Parts slide down a shaking hopper and must leave it through a narrower outlet. Design the piece that turns them inward on the front side. Datum: the floor's upper face at the outlet lip, on the hopper's middle line, x into the hopper.

The hopper is 2 mm stainless sheet. Its front side's inner face lies 106 mm from the middle, and the outlet's edge should lie 70 mm from it. Floor and side meet in a bend with a 2 mm inside radius. The side's top edge is 13 mm high at the lip and rises by 113 mm over the next 135 mm; don't stand above it.

A movable gate's flange comes along the side to x = 81 mm. The hopper shakes by 0.5 mm each way at 50 Hz, day in, day out. Small parts must not catch or wedge anywhere. Twenty a year.

Parts should glide inward without meeting a step. A flat plate of 2 mm 304, set at 25° to the hopper's side and welded in, does that. It moves them 36 mm inward over 36 / tan 25° = 77 mm, which stays 4 mm clear of the gate. At 20° it would need 99 mm and foul it.

The rear end is where parts could catch. Square-cut, the plate would meet the side with its full thickness. Its back is therefore scarfed to the 25°, so it lies flat on the side, and the face runs out to a land of only 0.3 mm.

The upper edge follows the hopper's slope, from 13 mm high near the lip to 76 mm. It is cut square to the plate, so with its face level with the side's edge, its back would stand 2 sin 25° × 113 / 135 = 0.7 mm above that edge. The whole upper edge therefore lies 0.8 mm lower. The lower rear corner has to clear the bend. Cut off straight, it would leave a notch 8 mm long that rises to 4 mm above the floor and faces the oncoming parts, and small ones would wedge in it. So the scarf's lower edge is ground to a 2 mm radius instead, and the corner sits in the bend. Any hairline left there is closed with weld and ground flush with the face before the piece is passivated. The plate begins 1 mm behind the lip.

The outline is laser-cut, and the piece is passivated after welding.

The part in OpenSCAD (millimetres):

```openscad
// Front cheek. Its face lies on z = 0, and z points to the hopper's front side; x runs along the plate from the outlet lip, 70 mm from the middle line, and y up from the floor.

$fn = 96;

SHEET = 2;
HOPPER_WIDTH = 216;
HOPPER_HEIGHT = 133;
HOPPER_SLOPE = [[400, 15], [535, 128]];
OUTLET = 140;
CHEEK_ANGLE = 25;
CHEEK_LAND = 0.3;
EDGE_DROP = 0.8;  // the upper edge is cut square to the plate; this keeps its back below the side's edge

CHEEK_SLOPE = tan(CHEEK_ANGLE);
CHEEK_LENGTH = (HOPPER_WIDTH / 2 - SHEET - OUTLET / 2) / sin(CHEEK_ANGLE);  // to where its face would meet the hopper's side

run = HOPPER_SLOPE[1] - HOPPER_SLOPE[0];
end = CHEEK_LENGTH - CHEEK_LAND / CHEEK_SLOPE;
width = HOPPER_WIDTH - 2 * SHEET;
low = HOPPER_SLOPE[0][1] - SHEET - EDGE_DROP;
rise = run[1] / run[0] * cos(CHEEK_ANGLE);

module plate() {
    linear_extrude(SHEET)
        polygon([[1, -SHEET], [end, -SHEET], [end, low + rise * end], [1, low + rise]]);
}

// x from the hopper's side to its middle, y up
module hopper_inside() {
    translate([CHEEK_LENGTH, 0, 0])
        rotate([0, 90 + CHEEK_ANGLE, 0])
            translate([0, 0, -CHEEK_LENGTH])
                linear_extrude(CHEEK_LENGTH)
                    offset(r = SHEET) offset(delta = -SHEET)
                        square([width, HOPPER_HEIGHT]);
}

// The hopper's inside trims the foot to the floor, scarfs the back to the side and rounds the corner between them to the bend
intersection() {
    plate();
    hopper_inside();
}
```
